Please design the door that closes the battery bay under a floor toy. A child must not be able to open it without a tool, and it has to keep three AA cells of 23 g each in place when the toy is dropped.

Take the axis of the M2.5 nut in the chassis as datum, with z = 0 at the bay's rim. The opening runs from x -60.2 to -4.8 and from y -22.7 to 22.7. In the far wall, 1.4 mm thick, are two slots 5.4 wide, centred on y ±12.3; they reach from the rim to 1.6 below it. The cells lie along x with their axes at y 0 and ±14.8, 7.7 above the rim. The floor is 8.8 below the rim. The yearly need is 200,000.

One screw is enough if the far edge hooks in. Two tabs, 5 mm wide and 1.3 thick, enter the 1.6 mm slots and pass right through the wall; the door then tilts shut. A rounded tongue reaches out to the nut, with a 2.7 mm hole for the M2.5 screw.

The plate is moulded ABS, 1.4 mm thick, and overlaps the rim on the other three sides. A flat plate of this span would bow under falling cells, so two ribs run 42 mm along x. They stand 2.4 mm high in the valleys between the cells, where there is free space, and so cost no height.

All features are drawn in one direction, so the mould needs no slide.

CAD program (CadQuery, mm):

```python
"""Battery door, drawn in the toy's coordinates: the nut's axis is at x 32.5, y -28.4, the bay's rim at z 8.8 and the floor at z 0."""

import cadquery as cq

WALL = 1.4
DRAFT = 1
CELL_Y = [-13.6, -28.4, -43.2]
BAY_X, BAY_Y, BAY_Z = 27.6, (-51, -5.8), (8.8, 24)
DOOR_SCREW, DOOR_TABS = (32.5, -28.4), [(-18.8, -13.4), (-43.4, -38)]
CAPTIVE = (2.5, 6, 1.9, 2)


def rect(u0, u1, v0, v1, z):
    """A rectangle from corner to corner, drawn at height z."""
    return cq.Workplane("XY", origin=((u0 + u1) / 2, (v0 + v1) / 2, z)).rect(u1 - u0, v1 - v0)


under = BAY_Z[0] - WALL
door = (
    rect(-BAY_X + 0.2, BAY_X + 1.4, BAY_Y[0] - 1.3, BAY_Y[1] + 1.3, under)
    .extrude(WALL)
    .edges("|Z")
    .fillet(1.5)
)
door = door.union(
    cq.Workplane("XY", origin=((BAY_X + DOOR_SCREW[0]) / 2, DOOR_SCREW[1], under))
    .slot2D(DOOR_SCREW[0] - BAY_X + 7, 7)
    .extrude(WALL)
)
for start, end in DOOR_TABS:
    door = door.union(rect(-BAY_X - 1.5, -BAY_X + 1, start + 0.2, end - 0.2, under).extrude(WALL - 0.1))
for y in (sum(CELL_Y[:2]) / 2, sum(CELL_Y[1:]) / 2):
    door = door.union(rect(-21, 21, y - 0.7, y + 0.7, BAY_Z[0] - 0.1).extrude(2.5, taper=DRAFT))
door = door.cut(
    cq.Workplane("XY", origin=(*DOOR_SCREW, under - 1))
    .circle((CAPTIVE[0] + 0.2) / 2)
    .extrude(WALL + 2)
)

result = door
```
